This link carries the outer side of a derailleur's cage, and the shift cable moves it.

Datum: the upper pin's axis at the link's mid-width; x forward, y inboard, z up.

- Upper pin 6 mm, between a body face and a clip at x = ±5.8. Bushes: 7 mm outside, 5 mm long, with 0.5 mm flanges 9 mm across.
- Lower rivet 4 mm, 24.5 mm away, between lugs at x = ±5.85. Bushes: 5 mm outside, 3.5 mm long, with 0.5 mm flanges 7.5 mm across.
- The lower end swings from 10° inboard of straight down to 35° outboard.
- A 1.2 mm cable pulls downward from the inboard side, up to 150 N. The swing may take 22 mm of it.
- The cable is held by an M5 × 9 bolt and a 1.5 mm washer, whose 5 mm tab hooks over an edge 8.2 mm from the bolt's axis.
- A clamp band, 36.4 mm across and 12 mm high, is centred at x = 12, y = 43, z = 0.
- The body's ledge for the limit screws joins the band from outboard. It starts at y = 8, reaches back to x = 1.6 and lies within the band's height.
- Weather; low mass; 20,000 a year.

The cable needs a lever that turns the link 45° within 22 mm of cable. The bolt stands 22 mm from the upper pin, and the cable runs about 24 mm from it at most, which takes up some 19 mm.

At full swing a straight arm would meet the body's ledge, and its tip the clamp band, so the arm is cranked rearward, behind the ledge and to where the band curves away. It is about 7 mm deep and 6 mm thick where it leaves the link, and 150 N bends it to about 40 MPa. Forged 6061-T6 bears that easily and is light. Forging along the pins gives link and crank in one blow direction, with 3° of draft. Faces, bores and the cable's pad are then machined.

The link is 10.5 mm wide; with two flanges it has 0.1 mm of play on the upper pin. Both bores are chamfered for the flanges.

The pad faces rearward and has 7 mm of M5 thread. Its 0.5 mm deep groove is in line with the cable at half swing, and flares at the mouth so the cable isn't bent sharply at either end.

The part in CadQuery (millimetres):

```python
"""Outer link."""

from math import cos, radians, sin, tan
import cadquery as cq

LINK = 24.5
LINK_W = 10.5
BUSH_T, UPPER_BUSH, LOWER_BUSH = 0.5, (6, 5, 9), (4, 3.5, 7.5)  # wall and flange; bore, length and flange diameter
PIN_D, RIVET_D = UPPER_BUSH[0], LOWER_BUSH[0]
HEAD_BORE, FOOT_BORE, BORE_EDGE = PIN_D + 2 * BUSH_T, RIVET_D + 2 * BUSH_T, 0.3
OUTER_FACES = (-LINK_W / 2, LINK_W / 2)  # rear and front
DRAFT, STOCK, FORGED_R = 3, 1.1, 1
SLOPE = tan(radians(DRAFT))
BOSS_R, FOOT_R = 5.2, 4.5
ARM, ARM_ANGLE, ARM_R, PAD_X, PAD_TILT = 22, 41, 8.2, -8.3, 12
LINK_PARTING, FORGED_X = -2.9, LINK_W / 2 + STOCK
LINK_PLAN = [(-4.7, 2.9, BOSS_R), (-7.4, -10.7, 55), (-3.7, -LINK - FOOT_R, 4.4), (5.6, -LINK - FOOT_R, 4.2), (1.5, -13, 20)]  # y, z
ARM_PLAN = [(1.5, -4.8, 14), (10, -2.8, 12), (ARM + ARM_R, -5.8, 2), (ARM + ARM_R, 5, 2.5), (11, 4.3, 30)]  # along and across the arm
CRANK = [(-30, FORGED_X), (3.5, FORGED_X, 2), (7.5, 0.8, 4), (ARM + 9, -2.2), (ARM + 9, -11.4), (10, -FORGED_X, 10), (-30, -FORGED_X)]  # along the arm, x
WAIST, BELLY, FACET_DEEP = 6, (-6.5, -10.5), 1.8  # the face between the two facets, and its crown in y, z
ARM_WAY = cq.Vector(0, cos(radians(ARM_ANGLE)), sin(radians(ARM_ANGLE)))
ARM_SIDE = cq.Plane((0, 0, 0), ARM_WAY, ARM_WAY.cross(cq.Vector(1, 0, 0)))
ANCHOR = (  # the cable's pad; x toward the arm's tip
    ARM_SIDE.location
    * cq.Location((ARM, PAD_X, 0), (0, 0, 1), -PAD_TILT)
    * cq.Location((0, 0, 0), (1, 0, 0), 90)
)
PAD_ROOT = ARM + (PAD_X + LINK_W / 2) / tan(radians(PAD_TILT))
GROOVE_AT, GROOVE_D, GROOVE_DEEP, GROOVE_TURN = 4, 1.5, 0.5, 25  # for a 1.2 cable, and in line with it at half swing
MOUTH_AT, MOUTH_R, MOUTH_FLARE, GROOVE_END = 3.3, 8, 22, 9  # the cable leaves over a radius to either side
GROOVE = cq.Location((0, 0, 0), (0, 0, 1), GROOVE_TURN) * cq.Location((GROOVE_AT, 0, GROOVE_D / 2 - GROOVE_DEEP))  # on the pad; y toward the cable's way out
BEND_R = 1.2
TAB_AT = ARM_R - BEND_R


def polar(radius, angle, centre=(0, 0)):
    return centre[0] + radius * cos(radians(angle)), centre[1] + radius * sin(radians(angle))


def rim(faces):
    """The edges round a patch of faces."""
    sides = [edge for face in faces.vals() for edge in face.Edges()]
    return [edge for edge in sides if sum(edge.isSame(side) for side in sides) == 1]


def outline(corners):
    """A polygon, rounded at those corners that have a radius."""
    points = [corner[:2] for corner in corners]
    sketch = cq.Sketch().polygon(points + points[:1])
    for u, v, *radius in corners:
        if radius:
            sketch = sketch.reset().vertices(cq.selectors.NearestToPointSelector((u, v, 0))).fillet(radius[0])
    return sketch.reset()


def turned(workplane, corners):
    """A round piece about the workplane's y from its half section."""
    return workplane.placeSketch(outline(corners)).revolve(360, (0, 0, 0), (0, 1, 0))


def bush_bore(diameter, faces, z):
    """A link's bore along x at height z, chamfered at both faces for the bushes' flanges."""
    r, (rear, front) = diameter / 2, faces
    section = [(0, rear), (r + BORE_EDGE, rear), (r, rear + BORE_EDGE), (r, front - BORE_EDGE), (r + BORE_EDGE, front), (0, front)]
    return turned(cq.Workplane("YX", origin=(0, 0, z)), section)


def side_prism(side):
    """A side view of the arm, drawn out across the whole link."""
    return cq.Workplane(ARM_SIDE).workplane(offset=-40).placeSketch(outline(side)).extrude(80)


def forge_link(plan, parting, side):
    """A link forged along its pins: its drafted plan, cut to its side view."""
    forging = (
        cq.Workplane("YZ", origin=(parting, 0, 0))
        .placeSketch(plan)
        .extrude(12, taper=DRAFT)
        .mirror("YZ", (parting, 0, 0), union=True)
        .intersect(side_prism(side))
    )
    sides = forging.faces().filter(lambda face: abs(face.normalAt().x) > 0.2)
    return forging.newObject(rim(sides)).fillet(FORGED_R)


def forge_outer_link():
    plan = outline(LINK_PLAN + [(*polar(across, ARM_ANGLE + 90, polar(along, ARM_ANGLE)), radius) for along, across, radius in ARM_PLAN])
    belly = cq.Location((0, BELLY[0] - LINK_PARTING * SLOPE, BELLY[1]), (1, 0, 0), 2) * cq.Location((0, 0, 0), (0, 0, 1), DRAFT)
    facet = [(WAIST / 2, 0), (LINK_W - WAIST / 2, 2 * FACET_DEEP), (LINK_W, -1), (WAIST / 2, -1)]
    facets = (
        cq.Workplane(cq.Plane(belly))
        .workplane(offset=-LINK)
        .placeSketch(outline(facet), outline([(-u, v) for u, v in facet]))
        .extrude(2 * LINK)
    )
    return forge_link(plan, LINK_PARTING, CRANK).cut(facets)


def groove_section():
    r, flare = GROOVE_D / 2, (GROOVE_END - MOUTH_AT) * tan(radians(MOUTH_FLARE))
    return [(0, -GROOVE_END), (r, -GROOVE_END), (r, MOUTH_AT, MOUTH_R), (r + flare, GROOVE_END), (0, GROOVE_END)]


link = forge_outer_link()
link = link.cut(cq.Workplane("YZ", origin=(LINK_W / 2, 0, 0)).rect(100, 100).extrude(10))  # front face
link = link.cut(  # rear face and pad
    side_prism([(-30, -LINK_W / 2), (PAD_ROOT, -LINK_W / 2), polar(12, -PAD_TILT, (ARM, PAD_X)), (ARM, -15), (-30, -15)])
)
link = link.cut(bush_bore(HEAD_BORE, OUTER_FACES, 0)).cut(bush_bore(FOOT_BORE, OUTER_FACES, -LINK))
link = link.cut(cq.Workplane(cq.Plane(ANCHOR)).circle(2.5).extrude(-LINK_W))  # M5
link = link.cut(turned(cq.Workplane(cq.Plane(ANCHOR * GROOVE)), groove_section()))
link = link.cut(  # room for the bend of the washer's tab
    cq.Workplane(cq.Plane(ANCHOR)).center(TAB_AT + 2, 0).box(4, 3 * ARM_R, 2 * BEND_R)
)

result = link
```
